A cleanroom elevator that lifts and turns wafer cassettes, built 200 times a year, needs a fixed base to carry it over an opening in a flat host deck. Measured from the spindle's axis (x right, y to the rear), two M10 deck bolts stand at x 79, y -38 and 165, and the unit must shift along y on them; below hang a spindle housing (pilot 49.95 mm, 2 mm high, six M5 threads on a 71 mm circle), two motor legs (M5 threads at x ±43, y 62 and 88) and three rods (M4 threads at radius 62 mm, at 16°, 164° and -52°), while a lock socket with an M5 thread stands on top at x -4, y 150. The spindle's 25 mm collar enters from below, other parts turn 19.5 mm above the deck face, and a careless push and the weights bring up to 65 N·m of tipping.

One plate has to line up spindle, motor, sensors and lock on two bolts. Every feature is a hole or recess reached from the top or the underside, so I mill it from 9.5 mm aluminium 6061-T6 plate, 227 x 252 mm, and anodise it black.

- A recess 50 mm across and 2.5 mm deep takes the housing's pilot, so the pilot and not the screws centres the spindle. Inside it, a 38 mm bore leaves 6.5 mm round the collar.
- The screws for the hanging parts are countersunk from above. Their heads stay flush and keep the full 10 mm to the turning parts.
- The deck slots are 12 x 34 mm, so an M10 bolt can move 12 mm either way along y.
- Across the slots 252 - 2 x 34 = 184 mm of plate remains. If all 65 N·m bent it there, the stress would be 65,000 / (184 x 9.5² / 6) = 23 MPa.

A fourth M4 rod hole, at -128°, is spare.

The lock socket's M5 cap screw comes from below. Under a plain hole its head would stand 5 mm below the plate and keep the plate off the deck wherever the opening doesn't reach that far back. So this hole has a counterbore 9.5 mm across and 5.5 mm deep from the underside, and the head lies 0.5 mm inside the face. That leaves 4 mm under the head, so the screw must be an M5 x 12, with 8 mm in the socket's 9 mm of thread.

CAD program (build123d, mm):

```python
"""Mounting plate."""

import math
from build123d import *

UP = (0, 0, 1)
DOWN = (0, 0, -1)
SIDES = (-1, 1)
UNDER_FACE = (Align.CENTER, Align.CENTER, Align.MAX)


def polar(radius, angle):
    return radius * math.cos(math.radians(angle)), radius * math.sin(math.radians(angle))


def bolt_circle(diameter, count, start=0):
    return [polar(diameter / 2, start + 360 * k / count) for k in range(count)]


def both_sides(*points):
    return [(side * x, *rest) for side in SIDES for x, *rest in points]


PLATE = 9.5
CLEAR = {2.5: 2.9, 3: 3.4, 4: 4.5, 5: 5.5, 6: 6.6, 8: 9}
MOUNT_X = (-80, 147)
MOUNT_Y = (-62, 190)
MOUNT_BORE = 38
DECK_SLOTS, DECK_SLOT_L, DECK_SLOT_W = [(79, -38), (79, 165)], 34, 12
HOUSING_PILOT_D = 50
HOUSING_PILOT_H = 2
HOUSING_SCREWS = bolt_circle(71, 6, 30)
LEG_X = 43
LEG_Y = 75
LEG_SCREW_PITCH = 26
LEG_SCREWS = both_sides(*[(LEG_X, LEG_Y + side * LEG_SCREW_PITCH / 2) for side in SIDES])
CAGE_R = 62
CAGE_RODS, SPARE_ROD_HOLE = [polar(CAGE_R, angle) for angle in (16, 164, -52)], polar(CAGE_R, -128)
LOCK_X = -4
LOCK_Y = 150
SOCKET_SINK_D, SOCKET_SINK = 9.5, 5.5  # keeps the head of the lock socket's M5 x 12 cap screw off the deck


def seat(at, way):
    """A place on a face: z points out of the face."""
    return Location(Plane(origin=at, z_dir=way))


def level(points, z):
    return [(x, y, z) for x, y in points]


def block(xs, ys, zs, mode=Mode.ADD):
    with Locations((sum(xs) / 2, sum(ys) / 2, sum(zs) / 2)):
        Box(xs[1] - xs[0], ys[1] - ys[0], zs[1] - zs[0], mode=mode)


def holes(points, way, d, depth):
    with Locations(*[seat(at, way) for at in points]):
        Cylinder(d / 2, depth, align=UNDER_FACE, mode=Mode.SUBTRACT)


def countersunk(points, way, d, depth):
    """Clearance holes for ISO 10642 heads."""
    holes(points, way, CLEAR[d], depth)
    with Locations(*[seat(at, way) for at in points]):
        Cone(d / 2, 1.12 * d, 0.62 * d, align=UNDER_FACE, mode=Mode.SUBTRACT)


with BuildPart() as plate:
    block(MOUNT_X, MOUNT_Y, (0, PLATE))
    fillet(plate.edges().filter_by(Axis.Z), 2)
    with BuildSketch():
        Circle(MOUNT_BORE / 2)
        with Locations(*DECK_SLOTS):
            SlotOverall(DECK_SLOT_L, DECK_SLOT_W, rotation=90)
    extrude(amount=PLATE, mode=Mode.SUBTRACT)
    holes([(0, 0, 0)], DOWN, HOUSING_PILOT_D, HOUSING_PILOT_H + 0.5)
    countersunk(level(HOUSING_SCREWS + LEG_SCREWS, PLATE), UP, 5, PLATE)
    countersunk(level(CAGE_RODS + [SPARE_ROD_HOLE], PLATE), UP, 4, PLATE)
    holes([(LOCK_X, LOCK_Y, PLATE)], UP, CLEAR[5], PLATE)
    holes([(LOCK_X, LOCK_Y, 0)], DOWN, SOCKET_SINK_D, SOCKET_SINK)

result = plate.part
```
